- The top front panel of a floor-standing wafer dryer, 460 mm wide. A slide-in controller shows through it.
- Datum: the panel's middle, and the seam with the panel below.
- The space runs from that seam to the cabinet's top, 185 mm higher.
- Controller front plate: 300 x 45 mm with 6 mm corners, centred 34 mm left and 77 mm up. It must pass freely.
- Fixing points: M6 threads at 205 mm each side, 31.5 and 153.5 mm up, in a welded plastic frame that may be 0.8 mm out any way.
- Each screw has a 10.5 mm head and clamps a steel sleeve 6 mm long: shank 7.9 mm, collar 11.4 x 1.5 mm. Heads lie below the face.
- Splashes of water; wiped down by hand.
- 200 needed yearly.

The frame's tolerance shapes this panel more than any load does. It is 12 mm polypropylene, routed face up in one set-up.

- Holes of 9.5 mm round the 7.9 mm sleeves, and 13 mm counterbores round the 11.4 mm collars, both give the 0.8 mm of float.
- The counterbores are 7.3 mm deep. That leaves 4.7 mm under the collar, 0.2 mm more than the rest of the sleeve. The screw draws the sleeve down onto the frame and clamps steel, while the collar nips the plastic and holds the panel where it was centred round the controller.
- With only 4.5 mm under the collar, nothing holds the panel within its float. It sinks 0.8 mm onto its sleeves, which can close the gap at the seam and leaves only 0.2 mm over the controller's plate.
- 12 mm sheet can be up to 0.5 mm thicker, and a depth set from its face would then keep the sleeve off the frame. So the counterbores' depth is set from the router's bed, to leave 4.6 to 4.8 mm under the collar: a nip of 0.1 to 0.3 mm.
- At the least nip, the 31 mm2 of plastic under each collar presses back at some 20 MPa, or 600 N. If three quarters of that creeps away, friction of 0.2 at the four collars still holds 120 N, and the panel weighs 7 N.
- The slot is 302 x 47 mm with 7 mm corners: 1 mm larger all round than the controller's plate, corners included.
- The panel starts 0.8 mm above the seam, so the two panels don't rub once the collars hold it there.
- The slot's rim has a 4 mm bevel, and the top and side edges 3 mm, so a wiping hand meets no sharp edge. The lower edge stays square at the seam.

The model, in build123d:

```python
"""Controller panel."""

from build123d import *

WIDTH = 460
BAY_H = 185
WALL = 12
EDGE_BEVEL = 3
OPENING_BEVEL = 4
PANEL_SCREW_X, PANEL_SINK_D, PANEL_SINK = 205, 13, 6
COLLAR_T = 1.5
COLLAR_NIP = 0.2  # the collars squeeze the panel by so much, and hold it within its float
PANEL_HOLE = 9.5
BAY_SCREWS = (31.5, BAY_H - 31.5)
SLOT, SLOT_AT, SLOT_R = (302, 47), (-34, 77), 7


def both_sides(heights, x=PANEL_SCREW_X):
    return [(side * x, h) for h in heights for side in (-1, 1)]


def front_of(piece):
    return piece.faces().filter_by(Plane.XY).sort_by(Axis.Z)[-1]


def sink_panel_screws(heights):
    with Locations(*both_sides(heights)):
        CounterBoreHole(PANEL_HOLE / 2, PANEL_SINK_D / 2, PANEL_SINK + COLLAR_T - COLLAR_NIP)  # set from the router's bed, to leave 4.7


seam = 0.8
with BuildPart() as panel:
    with Locations((0, seam)):
        Box(WIDTH, BAY_H - seam, WALL, align=(Align.CENTER, Align.MIN, Align.MAX))
    chamfer(front_of(panel).edges().sort_by(Axis.Y)[1:], EDGE_BEVEL)
    with BuildSketch():
        with Locations(SLOT_AT):
            RectangleRounded(*SLOT, SLOT_R)
    extrude(amount=-WALL, mode=Mode.SUBTRACT)
    chamfer(front_of(panel).inner_wires()[0].edges(), OPENING_BEVEL)
    sink_panel_screws(BAY_SCREWS)

result = panel.part
```
